When a cable is earthed in this gas-insulated switch, three pairs of blades swing onto three earth contacts. This part joins the contacts, so that a fault current passes from phase to phase through it.

All positions are along the part, from its middle bolt.
- The contacts are bolted on with M10 at -115, 0 and 115 mm.
- Each contact's foot is 25 mm wide. It reaches 40 mm to one side of its bolt and 16 mm to the other.
- Behind the part is a 5 mm stainless frame with a strip 40 mm high, free for 190 mm each way. The same bolts go through it.
- It must carry 20 kA for 3 s. There is no continuous current.
- It stays in dry SF6 for life, out of reach.
- 600 are required a year.

Three seconds of fault current decide the section. Between its holes, a bar of 30 × 8 mm with 2 mm edge radii has 237 mm², so 20 kA makes 85 A/mm². That heats copper by about 110 K at its cold resistance, and nearer 140 K as it warms. The stainless frame behind would be a far poorer path, hence a separate copper bar.

The bar is sawn from stock with rounded edges and drilled, which needs no tooling. The joints are silvered, as nobody can clean or tighten them later.

Its width leaves a flat of 26 mm between the edge radii, just enough for the 25 mm feet, and it stays inside the 40 mm strip. At 320 mm long it runs 45 mm past the outer bolts, so a foot that reaches 40 mm is backed over its whole length. Both ends are alike, so it fits either way round. The holes are 11 mm, for M10.

CAD program (CadQuery, mm):

```python
"""Star bar."""

import cadquery as cq


def both(half, middle=0):
    return (middle - half, middle + half)


CLEAR = {3: 3.4, 4: 4.5, 5: 5.5, 6: 6.6, 8: 9, 10: 11, 12: 13.5}
PHASE_PITCH = 115
STAR_SECTION = (30, 8, 2)

section = STAR_SECTION
length = 2 * PHASE_PITCH + 90
holes = (0, *both(PHASE_PITCH))

width, t, edge = section
part = (
    cq.Workplane("XY")
    .box(length, width, t, centered=(True, True, False))
    .edges("|X")
    .fillet(edge)
    .faces(">Z")
    .workplane(origin=(0, 0, t))
    .pushPoints([(x, 0) for x in holes])
    .hole(CLEAR[10])
)

result = part
```
